- Holds a drone's drop-in battery, which gloved hands lower from above.
- Pack: 6.4 kg, body 204 × 82 mm. Each narrow side has a groove 22 mm from the hanging face, with a flared mouth at the foot, 19 mm wide and 18 mm high. Above the mouth it is 5.6 mm wide and 5.6 mm deep, and narrows by 0.6° a side to 2.7 mm wide and 4.1 mm deep at its top, 158 mm up.
- Datum: the hanging face of a frame casting, and the height of the pack's foot. The pack's middle is 46 mm from the face.
- Casting: four M4 screws at ±112 mm, 118 and 150 mm up.
- The pack's contacts meet in its last 12 mm of travel, and must be centred before that.
- Behind the face: a power board on five points, at ±70 mm, 11 and 97 mm up, and in the middle, 97 mm up. It needs 7 mm of standoff.
- Over the board: a cover on four screws, at ±95 mm, 10 and 80 mm up, with the same standoff.
- Under the cup: the tank's level gauge on two screws, at ±6 mm, 73 mm from the face. Its seat is 9 mm below the pack's foot.
- In front: a lift-out liquid tank, its back 95 mm from the face.
- Load: 3 g. Rain gets in; no flame may spread.
- 10,000 a year.

At 3 g the pack weighs 188 N, 46 mm from the face. That is 8.7 N·m, or about 270 N of pull on the upper pair of screws, which moulded nylon can take. I use the flame-retardant glass-filled grade, because a battery and a power board sit on either side of one wall.

The cup is 92 mm deep with 2.5 mm walls and a back of 3 to 4 mm, and leaves the pack 2 mm all round at its mouth and 1 mm at the floor. That play is too much for contacts, so two tapered keys run in the pack's grooves. They stand on tall gussets and reach 156 mm above the floor, so the pack is guided from more than 100 mm before the contacts meet, and centred within 0.4 mm when they do.

The back wall is also the board's carrier: its posts stand 7 mm proud. Three ribs on the front guide the tank past, 2 mm clear of its back. Two 6 mm holes drain the floor. The pack's flat foot covers both, and with the holes alone rain would stand round the pack. So a groove runs through each hole, 8 mm wide and 1 mm deep, across the floor from the front wall to the back; that leaves 2 mm of floor beneath.

It is moulded upright. One slide forms the back with its posts, and 0.6° of draft frees the cup.

CAD program (CadQuery, mm):

```python
"""Battery cradle. The cup that the battery drops into; its back is the bulkhead of the power board.
The hanging face lies at y = -185, with the tank toward +y, and the pack's foot at z = -190."""

from math import radians, tan
import cadquery as cq

MEMBER_FACE = 185
HANGER_SCREWS = [(x, z) for x in (-112, 112) for z in (-40, -72)]
TANK_SIDE = [(-90, -60), (88, -60), (88, 95), (120, 125), (120, 440), (96, 520), (70, 520), (-90, 396)]
RAIL_X = 58
TANK_PLAY = 2
BATTERY_W = 204
BATTERY_T = 82
BATTERY_Y = -139
BATTERY_FLOOR = -190
CRADLE_TOP, CRADLE_WALL, CRADLE_DRAFT = -98, 2.5, 0.6
KEY_Y = -163
KEY_CREST = 96.5
KEY_W = 5.5
KEY_TOP = -34
CRADLE_RIBS = [BATTERY_Y + y for y in (-15, 0, 15)]
REAR_EARS = [(x, z) for x in (-95, 95) for z in (-180, -110)]
GAUGE_SCREWS, GAUGE_BOSS = [(-6, -112), (6, -112)], 6
BOARD_POST = 7
POWER_Z = -135
POWER_SCREWS = [(x, y) for x in (-70, 70) for y in (-44, 42)] + [(0, 42)]
PILOT = 2.4  # for 2.9 thread-forming screws in plastics
RIB_ROOT = 1  # the radius at the foot of a rib; where two walls meet it is half the wall


def mirrored(half):
    """The whole outline from its right half."""
    return [*half, *((-u, v) for u, v in reversed(half))]


def panel(at, length, width, radius, z, height):
    """A block with rounded corners that narrows by the draft from z up, or down if the height is negative."""
    plane = cq.Plane((*at, z), (1, 0, 0), (0, 0, 1 if height > 0 else -1))
    section = cq.Sketch().rect(length, width).vertices().fillet(radius)
    return cq.Workplane(plane).placeSketch(section).extrude(abs(height), taper=CRADLE_DRAFT)


def across(y):
    """The plane with x and z as its axes."""
    return cq.Workplane("XZ", origin=(0, y, 0))


def peg(at, way, length, diameter, draft):
    """A round boss or pin that narrows by its draft along the way."""
    tip = diameter / 2 - length * tan(radians(draft))
    return cq.Solid.makeCone(diameter / 2, tip, length, cq.Vector(*at), cq.Vector(*way))


def right_through(plane, points):
    return cq.Workplane(plane).polyline(points).close().extrude(600, both=True)


def upright_joins(body, xs, ys):
    """The upright corners with their middles between the xs, on either side, and between the ys."""
    return body.edges().filter(
        lambda e: e.BoundingBox().zlen > 15
        and xs[0] < abs(e.Center().x) < xs[1]
        and ys[0] < e.Center().y < ys[1]
    )


def cradle_back(z):
    """The y of the back plate's drafted front face, which lies bare above the cup."""
    return 3 - MEMBER_FACE - abs(z - CRADLE_TOP) * tan(radians(CRADLE_DRAFT))


def battery_keys():
    """Pointed at the top."""
    point = mirrored([(5, BATTERY_FLOOR), (5, KEY_TOP - 20), (0.6, KEY_TOP)])
    return (
        panel((KEY_CREST + 6, KEY_Y), 12, KEY_W, 2, BATTERY_FLOOR, KEY_TOP - BATTERY_FLOOR)
        .intersect(right_through("YZ", [(KEY_Y + y, z) for y, z in point]))
        .cut(right_through("XZ", [(KEY_CREST, KEY_TOP - 14), (BATTERY_W / 2 + 1, KEY_TOP), (KEY_CREST, KEY_TOP)]))
        .cut(
            cq.Workplane(origin=(BATTERY_W / 2 + 3, KEY_Y, BATTERY_FLOOR))
            .box(BATTERY_W / 2 - 3, 18, CRADLE_TOP - BATTERY_FLOOR, centered=(False, True, False))
        )
        .mirror("YZ", union=True)
    )


depth, bottom = CRADLE_TOP - BATTERY_FLOOR, BATTERY_FLOOR - 3
back = [(103, bottom), (105, CRADLE_TOP), (122, CRADLE_TOP), (120, -32), (100, -32), (80, -68)]
plate = across(-MEMBER_FACE).polyline(mirrored(back)).close().extrude(-4)
plate = plate.intersect(
    right_through(
        "YZ",
        [
            (-MEMBER_FACE - 1, bottom - 1),
            *((cradle_back(z), z) for z in (bottom - 1, CRADLE_TOP, 0)),
            (-MEMBER_FACE - 1, 0),
        ],
    )
)

gusset_x, gusset_y = (BATTERY_W + 4 + CRADLE_WALL) / 2, 32.5 - MEMBER_FACE
gusset_side = [(0, 0), (65, 0), (65, 2), (27, 54), (7, 62), (0, 62)]
upper_half = cq.Workplane(origin=(0, -MEMBER_FACE, CRADLE_TOP)).box(300, 20, 100, centered=(True, True, False))
gussets = (
    panel((gusset_x, gusset_y), CRADLE_WALL, 63, 0.9, CRADLE_TOP, 63)
    .union(panel((-gusset_x, gusset_y), CRADLE_WALL, 63, 0.9, CRADLE_TOP, 63))
    .intersect(right_through("YZ", [(y - MEMBER_FACE, z + CRADLE_TOP) for y, z in gusset_side]))
    .union(plate.intersect(upper_half))
)
gussets = upright_joins(gussets, (103, 107.5), (-MEMBER_FACE + 2, -MEMBER_FACE + 3)).fillet(CRADLE_WALL / 2)

cradle = (
    panel(
        (0, BATTERY_Y),
        BATTERY_W + 4 + 2 * CRADLE_WALL,
        BATTERY_T + 4 + 2 * CRADLE_WALL,
        10,
        CRADLE_TOP,
        -depth - 3,
    )
    .faces("<Z")
    .edges()
    .fillet(3)
)
for y in CRADLE_RIBS:
    cradle = cradle.union(panel((0, y), BATTERY_W + 17, 3.6, 1.3, CRADLE_TOP, -depth))
    cradle = upright_joins(cradle, (105, 107), (y - 3, y + 3)).fillet(RIB_ROOT)
cradle = cradle.union(plate).union(gussets)
for x in (-RAIL_X, 0, RAIL_X):  # the tank slides down these
    cradle = cradle.union(panel((x, TANK_SIDE[0][0] - TANK_PLAY - 5), 12, 10, 1.3, CRADLE_TOP, -depth))
cradle = cradle.cut(
    panel((0, BATTERY_Y), BATTERY_W + 4, BATTERY_T + 4, 10 - CRADLE_WALL, CRADLE_TOP, -depth)
).union(battery_keys())

floor = cradle.faces(cq.selectors.NearestToPointSelector((0, BATTERY_Y, BATTERY_FLOOR)))
key_joins = upright_joins(cradle, (103, 104.5), (KEY_Y - 3, KEY_Y + 3)).filter(lambda e: e.Center().z < CRADLE_TOP)
cradle = cradle.newObject([*floor.edges().vals(), *key_joins.vals()]).fillet(CRADLE_WALL / 2)

posts = [(x, y + POWER_Z) for x, y in POWER_SCREWS] + REAR_EARS
for x, z in posts:
    cradle = cradle.union(peg((x, -MEMBER_FACE, z), (0, -1, 0), BOARD_POST, 7, 1))
cradle = cradle.copyWorkplane(across(-MEMBER_FACE - BOARD_POST)).pushPoints(posts).hole(PILOT, 8.5)
cradle = cradle.copyWorkplane(across(-MEMBER_FACE)).pushPoints(HANGER_SCREWS).hole(4.5, 3)

for x in (-60, 60):  # drains, each in a groove 1 mm deep that runs out from under the pack; it is cut from above the floor's fillets
    cradle = cradle.cut(peg((x, BATTERY_Y, BATTERY_FLOOR), (0, 0, -1), 3, 6, 2))
    cradle = cradle.cut(panel((x, BATTERY_Y), 8, BATTERY_T + 2, 1, BATTERY_FLOOR + 2, -3))

for x, y in GAUGE_SCREWS:
    cradle = cradle.union(peg((x, y, bottom), (0, 0, -1), GAUGE_BOSS, 7, 1))
cradle = (
    cradle.copyWorkplane(cq.Workplane("XY", origin=(0, 0, bottom - GAUGE_BOSS)))
    .pushPoints(GAUGE_SCREWS)
    .circle(PILOT / 2)
    .cutBlind(GAUGE_BOSS + 1.5)
)

result = cradle
```
